- The rotor core of a small servo motor is a 28 mm stack of these sheets. It carries the magnets and closes their flux.
- Shaft: steel, 13 mm seat; the core is pressed on.
- Magnets: glued arcs of 19 mm inner diameter, 3 mm thick and 52 degrees wide, six to a row at even spacing. They need something to space them while the glue sets.
- The rear half of the stack is turned by 10 degrees against the front half, using the same sheet.
- Peak torque 2.1 N m over the whole stack; 6,000 rpm.
- Yearly need: 84,000.

At this number a stamped sheet is far cheaper than a machined core, and M400-50A in 0.5 mm makes the stack from 56 pieces. A compound die cuts bore and outline in one stroke, so the magnets' seat runs true to the shaft.

The outside is 19 mm, to fit the arcs. The bore is 12.95 mm, a press of 0.05 mm on the shaft; each sheet then passes on only 2.1 / 56 = 0.04 N m. The ring between is 3 mm wide, and the steel shaft inside helps to carry the flux.

Six ribs, 1.1 mm wide and 0.6 mm high, stand in the gaps between magnets. Those gaps are 8 degrees, or 1.33 mm at the core, so each magnet finds its place with about 0.1 mm a side. The ribs stay low, because steel between the poles would short their flux.

CAD program (build123d, mm):

```python
"""Rotor lamination."""

from build123d import *

SHEET_T = 0.5
POLES = 6
CORE_SEAT_D = 13
PRESS_FIT = 0.05
CORE_D, CORE_RIB_W, CORE_RIB_H = 19, 1.1, 0.6
CORE_BORE = CORE_SEAT_D - PRESS_FIT

with BuildPart() as sheet:
    with BuildSketch():
        Circle(CORE_D / 2)
        with PolarLocations(CORE_D / 2, POLES, 180 / POLES):  # the ribs space the magnets
            RectangleRounded(2 * CORE_RIB_H, CORE_RIB_W, SHEET_T / 2)
        Circle(CORE_BORE / 2, mode=Mode.SUBTRACT)
    extrude(amount=SHEET_T)

result = sheet.part
```
